Dusty air passes from a robot's brush housing into a dust box that the user pulls out backward and pushes in again. This part seals the joint between the bay's front wall and the box. Positions are in mm: x from the robot's middle, z from the floor.

- It stays on the bay's wall, which is flat and almost upright.
- A rubber bead round the air passage stands about 1.1 proud of the wall: 61.6 wide, from z 16.2 to 40.8, corners rounded 7.8. The seal must lie outside it.
- The box carries a raised ring that stops 2.75 from the wall. It is 2.6 wide; its inner edge is 63.4 × 27.9, centred at x 0, z 29.2. The box's flat front round it comes to about 3 from the wall, so the ring stands only about 0.25 proud.
- The wall ends below at z 10. Another seal begins at z 54.
- The box closes square to the wall and is held by a light latch, so the closing force must stay small.
- 3,000 Pa in use, fine dust, frequent opening.
- 50,000 a year.

A light latch can't squeeze rubber, so the seal is soft foam. It is 4 mm thick and is pressed to 2.75 mm under the box's ring, about 31%. The box's front presses the rest of the frame too, to about 3 mm or 25%. So about 1,600 mm² of foam resists the closing, and not only the 460 mm² under the ring. At 5 kPa that takes about 8 N, but at 20 kPa about 32 N, so the sheet must be a grade that needs no more than about 5 kPa at 30%. The box arrives square to the wall, so the foam is squeezed and not dragged.

The piece is a flat frame, which a steel-rule die cuts from self-adhesive sheet in one stroke, with cheap tooling. The adhesive keeps it on the wall when the box leaves.

Its opening is 62 × 26.5 mm with 7 mm corners, just outside the rubber bead. The ring presses from 0.7 to 3.3 mm beyond that edge. At the sides and above, the frame is 9 mm wide, which gives the adhesive a good hold. Below there is less wall, so it is 4.5 mm wide. That still leaves 1.2 mm beyond the ring and ends at about z 11.5. The top ends near z 51.5, clear of the next seal.

The part in build123d (millimetres):

```python
"""Throat gasket. The origin lies on the wall at the middle of the opening (x 0, z 29.2 in the robot); here y is up, and z runs from the wall toward the box."""

import math
from build123d import *

DRAFT = 1.0
GASKET_T = 4
THROAT_SEAL = (62, 26.5)


def oblong(width, height, *places, r=0):
    with BuildSketch() as sketch:
        with Locations(*(places or [(0, 0)])):
            if 2 * r >= min(width, height):
                SlotOverall(max(width, height), min(width, height), rotation=90 * (height > width))
            elif r:
                RectangleRounded(width, height, r)
            else:
                Rectangle(width, height)
    return sketch.sketch


def rect(x0, x1, y0, y1, r=0):
    return oblong(abs(x1 - x0), abs(y1 - y0), ((x0 + x1) / 2, (y0 + y1) / 2), r=r)


def edges_at(edges, level, on=Plane.XY):
    """Those that lie so far from the plane."""
    return [edge for edge in edges if all(abs(on.to_local_coords(edge @ k).Z - level) < 0.001 for k in (0, 0.5, 1))]


def tapered(sketch, start, end, draft=DRAFT, on=Plane.XY, r=0):
    """The sketch, true to size at start, extruded to end; it narrows on the way by the draft, and r rounds its edges at the end."""
    way = on.z_dir * math.copysign(1, end - start)
    solids = extrude(on.offset(start) * sketch, abs(end - start), dir=way, mode=Mode.PRIVATE).solids()
    if draft:
        neutral = Plane(on.offset(start).origin, z_dir=way)
        solids = [s.draft([f for f in s.faces() if abs(f.normal_at().dot(way)) < 0.01], neutral, draft) for s in solids]
    if r:
        solids = [s.fillet(r, edges_at(s.edges(), end, on)) for s in solids]
    return Part(solids)


def pad(sketch, start, end, draft=DRAFT, on=Plane.XY, r=0):
    add(tapered(sketch, start, end, draft, on, r))


opening = THROAT_SEAL
beside = 9
above = 9
below = 4.5
thickness = GASKET_T
r = 7

width, height = opening
with BuildPart() as gasket:
    pad(rect(-width / 2 - beside, width / 2 + beside, -height / 2 - below, height / 2 + above, 2) - oblong(*opening, r=r), 0, thickness, 0)

result = gasket.part
```
